- Carries the rotor of a 100 W servo motor and drives the machine. Datum: the motor's mounting face, backward positive.
- Output: 8 h6 from -4 out to -25; key 3 x 3 x 14, square-ended and flush with the end; M3 thread 6 deep.
- Front bearing: bore 8, from 1.5 to 7.5, fitted over the output end.
- Rotor core: bore 8.95, from 11 to 38, with a 2.5 thick ring of the same bore at each end, all pressed on from behind.
- Rear bearing: bore 6, from 48.15 to 54.15.
- Encoder hub: clamps the rear bearing; 6.03 bore to 55.95, then an M4 x 0.5 thread. The encoder's magnet begins at 60.85.
- Loads: 78 N sideways at -20, 54 N endways, 1.12 N m peak, 6000 rpm.

Diameters step up from the output end to a collar and down again behind it, so every part slides on from its own end.

- The output end is ground to 7.995, the middle of h6. The front bearing slips over it and tightens only on the 8.004 journal.
- A 10.5 mm collar, 1 mm wide, stops the bearing on one side and the rotor's front ring on the other.
- The core's seat is 9 mm and knurled, to grip the 8.95 bores.
- The rear journal is 6.004, followed by the M4 x 0.5 thread, which ends at 60.6, just short of the magnet.
- Bending peaks at about 41 MPa, in the 7.7 mm relief under the front bearing's rear edge. That is low for C45, so no hardening is needed.
- The keyway is 15.5 long with one round end, which leaves 14 mm of full width for the key.
- Reliefs at the shoulders let the grinding wheel run out. Countersinks in both ends serve as grinding centres.

CAD program (build123d, mm):

```python
"""Shaft."""

import math
from build123d import *

HOUSING_L = 50
LEAD_IN = 0.3
WEB_Z = 0.5  # floor of the front bearing's seat
M2 = 2
M2_PITCH = 0.4
TAP_RUN_OUT = 1.2  # drilled depth beyond a blind thread
SHIELD_T = 4
SHAFT_D, SHAFT_OUT = 8, 25
KEY_W = 3
KEYWAY_L = 15.5
KEYWAY_DEPTH = 1.8
KEY_FIT = 0.02  # P9
END_THREAD, END_PITCH, END_THREAD_L, END_SINK_D = 3, 0.5, 6, 3.8
NOSE_D, NOSE_Z = 7.995, -4  # middle of h6: the bearing slips over the output end, as far as its journal
JOURNAL_FIT = 0.004
COLLAR_D = 10.5
UNDERCUT_W, UNDERCUT = 1, 0.15  # reliefs at the shoulders
CORE_SEAT_D = 9  # knurled
STUB_PILOT_END, STUB_END, STUB_SINK_D = 55.6, 60.6, 2.5
STUB_THREAD = 4
STUB_NECK_D = 3.3
FRONT_BEARING = (8, 19, 6)  # 698-2RS, floating
REAR_BEARING = (6, 17, 6)  # 606-2RS, fixed
BEARING_PROUD = 0.15  # its outer ring stands out of the shield, so that the retainer clamps it even 0.12 under width (ISO 492)
WASHER_H = 1
SHEET_T, SHEETS = 0.5, 52
STACK_Z = 11.5
CORE_SHEETS = 54
BALANCE_T = 2.5
STACK_L = SHEETS * SHEET_T
CORE_L = CORE_SHEETS * SHEET_T
CORE_Z = STACK_Z + (STACK_L - CORE_L) / 2
CORE_END = CORE_Z + CORE_L
FRONT_BEARING_Z = WEB_Z + WASHER_H
COLLAR_Z = FRONT_BEARING_Z + FRONT_BEARING[2]
CAP_Z = HOUSING_L + SHIELD_T
REAR_BEARING_Z = CAP_Z + BEARING_PROUD - REAR_BEARING[2]
FRONT_JOURNAL_D, REAR_JOURNAL_D = FRONT_BEARING[0] + JOURNAL_FIT, REAR_BEARING[0] + JOURNAL_FIT


def tan(angle):
    return math.tan(math.radians(angle))


DOWN = (Align.CENTER, Align.CENTER, Align.MAX)


def turned(points, rounds=()):
    """A solid of revolution about z through (radius, z) points; rounds are (point, radius) pairs."""
    with BuildPart() as solid:
        with BuildSketch(Plane.XZ) as profile:
            with BuildLine():
                Polyline(*points, close=True)
            make_face()
            for point, radius in rounds:
                fillet(profile.vertices().sort_by_distance((*point, 0))[0], radius)
        revolve(axis=Axis.Z)
    return solid.part


def tapped(thread, d=M2, pitch=M2_PITCH, run_out=TAP_RUN_OUT):
    """A blind tapped hole from z = 0 down, with its drill's point."""
    core, depth = (d - pitch) / 2, thread + run_out
    return turned([(0, 0), (d / 2, 0), (d / 2, -thread), (core, -thread), (core, -depth), (0, -depth - core * tan(20))])


def shaft_profile():
    """(radius, z) points of the shaft's outside, from the output end to the encoder's."""
    nose, r, collar, seat, stub, c = NOSE_D / 2, FRONT_JOURNAL_D / 2, COLLAR_D / 2, CORE_SEAT_D / 2, REAR_JOURNAL_D / 2, LEAD_IN
    end = STUB_THREAD / 2
    seat_z, seat_end = CORE_Z - BALANCE_T, CORE_END + BALANCE_T + 1
    return [(nose - c, -SHAFT_OUT), (nose, c - SHAFT_OUT), (nose, NOSE_Z), (r, NOSE_Z + c), (r, COLLAR_Z), (collar, COLLAR_Z), (collar, seat_z), (seat, seat_z),
            (seat, seat_end - 0.9), (SHAFT_D / 2, seat_end), (SHAFT_D / 2, REAR_BEARING_Z), (stub, REAR_BEARING_Z), (stub, STUB_PILOT_END - c),
            (stub - c, STUB_PILOT_END), (end, STUB_PILOT_END), (end, STUB_END - 0.4), (end - 0.4, STUB_END)]


SHAFT_UNDERCUTS = [(SHAFT_D - 2 * UNDERCUT, COLLAR_Z - UNDERCUT_W), (CORE_SEAT_D - 2 * UNDERCUT, CORE_Z - BALANCE_T), (REAR_BEARING[0] - 2 * UNDERCUT, REAR_BEARING_Z),
                   (STUB_NECK_D, STUB_PILOT_END)]


def disc(outside, bore, thickness):
    with BuildPart() as ring:
        with BuildSketch():
            Circle(outside / 2)
            Circle(bore / 2, mode=Mode.SUBTRACT)
        extrude(amount=thickness)
    return ring.part


with BuildPart() as shaft:
    add(turned([(0, -SHAFT_OUT), *shaft_profile(), (0, STUB_END)]))
    for d, z in SHAFT_UNDERCUTS:
        add(Pos(Z=z) * disc(COLLAR_D, d, UNDERCUT_W), mode=Mode.SUBTRACT)
    with BuildSketch(Plane(origin=(0, SHAFT_D / 2 - KEYWAY_DEPTH, -SHAFT_OUT), x_dir=(0, 0, 1), z_dir=(0, 1, 0))):
        SlotOverall(2 * KEYWAY_L, KEY_W - KEY_FIT)
    extrude(amount=KEY_W, mode=Mode.SUBTRACT)
    with Locations(Location((0, 0, -SHAFT_OUT), (180, 0, 0))):
        add(tapped(END_THREAD_L, END_THREAD, END_PITCH, 1.5), mode=Mode.SUBTRACT)
        Cone(0, END_SINK_D / 2, END_SINK_D / 2 / tan(30), align=DOWN, mode=Mode.SUBTRACT)
    with Locations((0, 0, STUB_END)):
        Cone(0, STUB_SINK_D / 2, STUB_SINK_D / 2 / tan(30), align=DOWN, mode=Mode.SUBTRACT)

result = shaft.part
```
